- Left main member of a 375 kg tow tractor's frame; joins the rear tub, the driver's platform and the front tower.
- Datum: floor under the rear axle; x forward, y left, z up (mm).
- Tub: outer face y = 230, from x = -208 to 102, top z = 356.
- Platform: underside z = 139; edge runs from y = 230 at x = 196 to y = 180 at x = 480.
- Tower: outer face y = 180, x = 503 to 848, top z = 345.
- Rear tyre starts at y = 238. Its mudguard runs through (x, z) = (186, 100), (186, 262), (90, 360); close it toward the driver.
- A 60 mm axle tube at x = 0, z = 170 is fitted from below.
- M12 switch at x = 634, z = 120; M5 spring anchor at x = 665, z = 169.
- The plates that join it end at z = 95; hang no lower.
- Bending beside the platform: 401 N m, doubled over floor joints.
- Wet floors. 60 a year.

The platform's underside and the floor clearance leave only 139 − 95 = 44 mm of height beside the driver. At 8 mm thick, that strip has a section modulus of 2,581 mm³, so 401 N m gives 155 MPa and the doubled load 310 MPa. S235 would yield; S355 does not.

The side is one laser-cut plate with two folds of 10°, so no joint falls in the weak strip. Behind x = 186 it rises along the mudguard's outline and closes the gap between heel and tyre, 8 mm clear of the tyre. A 64 mm slot, open at the bottom, lets the axle tube come up with 2 mm to spare at its sides and above. Above it 154 mm of plate remains.

The switch gets a 12.5 mm hole and the spring anchor an M5 thread. The long cut edges are broken by 0.3 mm for hands and for the coating.

CAD program (build123d, mm):

```python
"""Chassis side left."""

from functools import cache
from math import radians, tan
from build123d import *

UP = (0, 0, 1)
FORE = (1, 0, 0)
RIGHT = (0, -1, 0)
SIDES = (1, -1)  # left, right
UNDER = (Align.CENTER, Align.CENTER, Align.MAX)
BEND = {0.8: 4, 2: 2, 3: 4, 4: 4, 6: 8, 8: 10}  # inside radius for each thickness
wall_t = 4
floor_t = 6
frame_t = 8
lever_t = 10
edge_break = 0.3
tail_x = -208
box_x = 106
tub_y = 230
sill_z, floor_z, deck_z = 95, 145, 360
taper_x = (196, 480)
tub_x = box_x - wall_t
guard_outline = [(186, 100), (186, 262), (90, deck_z)]
tower_x = 503
tower_y = 180
skirt_z = 345
nose_joint_x = 848
tyre_d = 340
axle_tube_d = 60
band_splay = 22
hinge_at = (590, 238)
lever_z = 115
knuckle_length = 88
switch_run = 44
spring_runs = (50, 75)


def at(x, y, z, out=UP):
    """A place on a face, with its z pointing out of it."""
    return Location(Plane((x, y, z), z_dir=out))


def between(a, b, x):
    """The second coordinate of the line from a to b, where the first is x."""
    return a[1] + (b[1] - a[1]) * (x - a[0]) / (b[0] - a[0])


rear_axles = [Location(Plane((0, s * tub_y, tyre_d / 2), x_dir=FORE, z_dir=(0, s, 0))) for s in SIDES]
hinges = [Pos(hinge_at[0], s * hinge_at[1], 0) for s in SIDES]
leaves = [hinge * Pos(0, 0, lever_z + lever_t + knuckle_length / 2) * Rot(90 - 90 * s, 0, 0) * Rot(0, 0, band_splay) for hinge, s in zip(hinges, SIDES)]
bumper_switches = [at(hinge_at[0] + switch_run, s * tower_y, lever_z + lever_t / 2, (0, s, 0)) for s in SIDES]
wall_anchors = [at(hinge_at[0] + spring_runs[1], s * tower_y, leaves[0].position.Z, (0, s, 0)) for s in SIDES]


def holes(spots, d, depth):
    with Locations(*spots):
        Cylinder(d / 2, depth, align=UNDER, mode=Mode.SUBTRACT)


def block(x, y, z, mode=Mode.ADD):
    with Locations((sum(x) / 2, sum(y) / 2, sum(z) / 2)):
        Box(abs(x[1] - x[0]), abs(y[1] - y[0]), abs(z[1] - z[0]), mode=mode)


def standing(plan, z0, z1, top=None):
    """Facets from z0 to z1 on a line of (x, y); they lean if the line at the top is another."""
    top = top or plan
    return [[(*plan[k], z0), (*plan[k + 1], z0), (*top[k + 1], z1), (*top[k], z1)] for k in range(len(plan) - 1)]


def folded(t, inward, facets, radii=None):
    """Sheet t thick behind flat facets, on the inward side of the first. A facet that shares an edge with an earlier one is bent from it."""
    sharp = [[Vector(p) for p in facet] for facet in facets]
    trimmed, bends = [list(facet) for facet in sharp], []
    normals = [sum((a.cross(b) for a, b in zip(facet, facet[1:] + facet[:1])), Vector()).normalized() for facet in sharp]
    metal = [normals[0] * (1 if normals[0].dot(Vector(inward)) > 0 else -1)]
    for child in range(1, len(sharp)):
        parent, ends = next((k, ends) for k in range(child) if len(ends := [p for p in sharp[k] if p in sharp[child]]) == 2)
        along, corners, into = (ends[1] - ends[0]).normalized(), {}, {}
        for k in (parent, child):
            first, second = (sharp[k].index(p) for p in ends)
            step = 1 if (first + 1) % len(sharp[k]) == second else -1
            into[k] = normals[k].cross(along * step)
            corners[k] = [(first, sharp[k][(first - step) % len(sharp[k])]), (second, sharp[k][(second + step) % len(sharp[k])])]
        angle, hinge = (-into[parent]).get_angle(into[child]), (-into[parent]).cross(into[child]).normalized()
        radius = radii[child - 1] if radii else BEND[t]
        reach = radius + t if into[child].dot(metal[parent]) > 0 else -radius
        setback = abs(reach) * tan(radians(angle / 2))
        span = [pick((p - ends[0] + (q - p) * (setback / (q - p).dot(into[k]))).dot(along) for k in into for _, q in [corners[k][n]]) for n, (p, pick) in enumerate(zip(ends, (max, min)))]
        for k in into:
            for (index, _), run in zip(corners[k], span):
                trimmed[k][index] = ends[0] + along * run + into[k] * setback
        a, b = (trimmed[parent][index] for index, _ in corners[parent])
        edge = Face(Wire.make_polygon([a, b, b + metal[parent] * t, a + metal[parent] * t]))
        bends.append(Solid.revolve(edge, angle, Axis(a + metal[parent] * reach, hinge)))
        metal.append(metal[parent].rotate(Axis((0, 0, 0), hinge), angle))
    flats = [Solid.extrude(Face(Wire.make_polygon(facet)), way * t) for facet, way in zip(trimmed, metal)]
    return flats[0].fuse(*flats[1:], *bends, tol=1e-4).clean()


def dressed(blank, t, size=edge_break, square=lambda edge: False):
    """A sheet piece with the cut edges of both faces broken, as they are dressed by hand with a belt file. Round holes stay square, and the edges that square picks."""
    with BuildPart() as piece:
        add(blank)
        beside = {}
        for face in piece.faces():
            for edge in face.edges():
                beside.setdefault(edge, []).append(face)
        smooth = {edge for edge, faces in beside.items() if faces[0].normal_at(edge @ 0.5).dot(faces[-1].normal_at(edge @ 0.5)) > 0.999}
        flats = [face for face in piece.faces() if face.area > t * face.outer_wire().length / 2]
        skin = {*flats, *(bend for flat in flats for edge in flat.edges() if edge in smooth for bend in beside[edge])}
        rim = [edge for edge, faces in beside.items() if skin.intersection(faces) and edge not in smooth and not edge.is_closed]
        chamfer([edge for edge in rim if not square(edge)], size)
    return piece.part


def make_chassis_side_blank():
    ledge, (_, knee, crest) = floor_z - floor_t, guard_outline
    wheel_wall = [(knee[0], ledge), knee, (tub_x, between(knee, crest, tub_x))]  # it closes the mudguard between the driver's heel and the tyre
    tub = [(tail_x, sill_z), (taper_x[0], sill_z), (taper_x[0], ledge), *wheel_wall, (tub_x, deck_z - wall_t), (tail_x, deck_z - wall_t)]
    skirt = [(taper_x[1], sill_z), (nose_joint_x, sill_z), (nose_joint_x, skirt_z), (tower_x, skirt_z), (tower_x, ledge), (taper_x[1], ledge)]
    with BuildPart() as side:
        add(folded(frame_t, RIGHT, [[(x, tub_y, z) for x, z in tub], *standing([(taper_x[0], tub_y), (taper_x[1], tower_y)], sill_z, ledge), [(x, tower_y, z) for x, z in skirt]]))
        holes([rear_axles[0]], axle_tube_d + 4, frame_t)
        block((-axle_tube_d / 2 - 2, axle_tube_d / 2 + 2), (tub_y - frame_t, tub_y), (sill_z, tyre_d / 2), Mode.SUBTRACT)  # the transaxle comes up through this slot
        holes(wall_anchors[:1], 5, frame_t)
        holes(bumper_switches[:1], 12.5, frame_t)
    return side.part


@cache
def make_chassis_side_left():
    return dressed(make_chassis_side_blank(), frame_t)


result = make_chassis_side_left()
```
